A UV-C lamp hangs from the roof of each cell in a robot's medicine store, and staff push bags in underneath without looking. Protect the lamp from them, and let the light through.

Take the underside of the lamp's feet as zero. The lamp is 236 long and 24 wide and reaches 37.5 down. Its feet are held to the roof by two M3 screws, 266 apart, which may hold your part too. Don't come lower than 50, since the cell's height is needed for bags. The tube must be replaceable through the door. We need 800 a year.

Whatever hangs here takes UV-C at close range, so it is metal: 1 mm stainless, cut and folded into a hat.

The hat is 44 deep, which leaves 5.5 under the lamp and stays within the 50 allowed. It is 40 wide, so the lamp's 24 lies well inside its edges. The feet sit under the lamp's own feet and share its two screws, so changing a tube means undoing two screws and no extra fixings. The lamp comes loose with the guard, so a hand must hold both as the screws come out.

The long sides stay open and light the cell's walls. Six slots, each about 69 x 10, open some 40 % of the bottom for the bags below. The strips left between them keep a bag's corner off the glass. A flat bottom is too weak for that. It is a strip 244 long and 1 thick, with 20 of its width left beside the slots: some 23 N up at its middle, the weight of a 2.3 kg bag, lifts it by 5 of the 5.5 and bends it for good. So its two long edges are folded up into lips 8 high over all, which end 5 short of the end walls; 50 N across the middle then lifts it by less than 0.5. The same 50 N from one corner, on the 8 wide strip between the slots, lifts that strip by some 2: it may leave a dent, but stays off the lamp. A notch at each end of a lip keeps the sheet from tearing as it is folded. Above the lips the sides stay open for the light.

CAD program (FreeCAD, mm):

```python
"""Lamp guard. Hangs under the lamp by the lamp's own screws; z = 0 lies on the lamp's feet."""

import math

import FreeCAD as App
import Part
from FreeCAD import Vector

LINER_T = 1
LAMP_L = 236
LAMP_HOLES = 266
GUARD_W = 40
GUARD_H = 44
LIP_H = 8  # the bottom's long edges, folded up to stiffen it; over all
LIP_GAP = 5  # from a lip's end to the end wall
LIP_NOTCH = (1.5, 4)  # relief at a lip's end: along the edge, and in from it
CLEAR = {3: 3.4, 4: 4.5, 5: 5.5, 6: 6.6, 8: 9}
BOTH = (-1, 1)


def bent(points, across, t, r):
    """Section, square to across, of a sheet t thick whose middle runs through the points; r is the inside radius."""
    ways = [(b - a).normalize() for a, b in zip(points, points[1:])]
    normals = [across.cross(way) for way in ways]
    mitres = [normals[0], *[(a + b) * (1 / (1 + a.dot(b))) for a, b in zip(normals, normals[1:])], normals[-1]]
    insides = [1 if a.cross(b).dot(across) > 0 else -1 for a, b in zip(ways, ways[1:])]
    corners = []
    for side in BOTH:
        face = [p + m * (side * t / 2) for p, m in zip(points, mitres)]
        radii = [0, *[r if side == inside else r + t for inside in insides], 0]
        corners += list(zip(face, radii))[::-side]

    edges = []
    here = corners[0][0]
    for k, (p, radius) in enumerate(corners[1:], 1):
        if radius == 0:
            edges.append(Part.LineSegment(here, p).toShape())
            here = p
            continue
        back = (corners[k - 1][0] - p).normalize()
        ahead = (corners[k + 1][0] - p).normalize()
        half = back.getAngle(ahead) / 2
        start = p + back * (radius / math.tan(half))
        finish = p + ahead * (radius / math.tan(half))
        middle = p + (back + ahead).normalize() * (radius / math.sin(half) - radius)
        edges.append(Part.LineSegment(here, start).toShape())
        edges.append(Part.Arc(start, middle, finish).toShape())
        here = finish
    edges.append(Part.LineSegment(here, corners[0][0]).toShape())
    return Part.Face(Part.Wire(edges))


def slot(length, width, height):
    """Slot along x, centred on the origin and rising from z = 0; length is over all."""
    s, r = (length - width) / 2, width / 2
    outline = Part.Wire([
        Part.LineSegment(Vector(-s, -r, 0), Vector(s, -r, 0)).toShape(),
        Part.Arc(Vector(s, -r, 0), Vector(s + r, 0, 0), Vector(s, r, 0)).toShape(),
        Part.LineSegment(Vector(s, r, 0), Vector(-s, r, 0)).toShape(),
        Part.Arc(Vector(-s, r, 0), Vector(-s - r, 0, 0), Vector(-s, -r, 0)).toShape(),
    ])
    return Part.Face(outline).extrude(Vector(0, 0, height))


x, end, top, low = LAMP_L / 2 + 4, LAMP_HOLES / 2 + 7, -LINER_T / 2, LINER_T / 2 - GUARD_H
y, lip_top, lip_end = (GUARD_W - LINER_T) / 2, LIP_H - GUARD_H, x - LINER_T / 2 - LIP_GAP

strip = [(-end, top), (-x, top), (-x, low), (x, low), (x, top), (end, top)]
guard = bent([Vector(px, -GUARD_W / 2, pz) for px, pz in strip], Vector(0, 1, 0), LINER_T, 2 * LINER_T)
guard = guard.extrude(Vector(0, GUARD_W, 0))

# the flat edges make way for the lips and their notches
notch_l = 2 * (lip_end + LIP_NOTCH[0])
guard = guard.cut([
    Part.makeBox(notch_l, 2 * LIP_NOTCH[1], 4 * LINER_T,
                 Vector(-notch_l / 2, side * GUARD_W / 2 - LIP_NOTCH[1], -GUARD_H - 2 * LINER_T))
    for side in BOTH
])

tray = [(-y, lip_top), (-y, low), (y, low), (y, lip_top)]
lips = bent([Vector(-lip_end, py, pz) for py, pz in tray], Vector(1, 0, 0), LINER_T, 2 * LINER_T)
guard = guard.fuse(lips.extrude(Vector(2 * lip_end, 0, 0))).removeSplitter()

cutters = [
    Part.makeCylinder(CLEAR[3] / 2, 4 * LINER_T, Vector(side * LAMP_HOLES / 2, 0, -2 * LINER_T))
    for side in BOTH
]
for column in (-1, 0, 1):
    for side in BOTH:
        opening = slot(LAMP_L / 3 - 10, 10, 3 * LINER_T)
        opening.translate(Vector(column * (LAMP_L / 3 - 2), side * 18 / 2, -GUARD_H - LINER_T))
        cutters.append(opening)

result = guard.cut(cutters).removeSplitter()
Part.show(result)
```
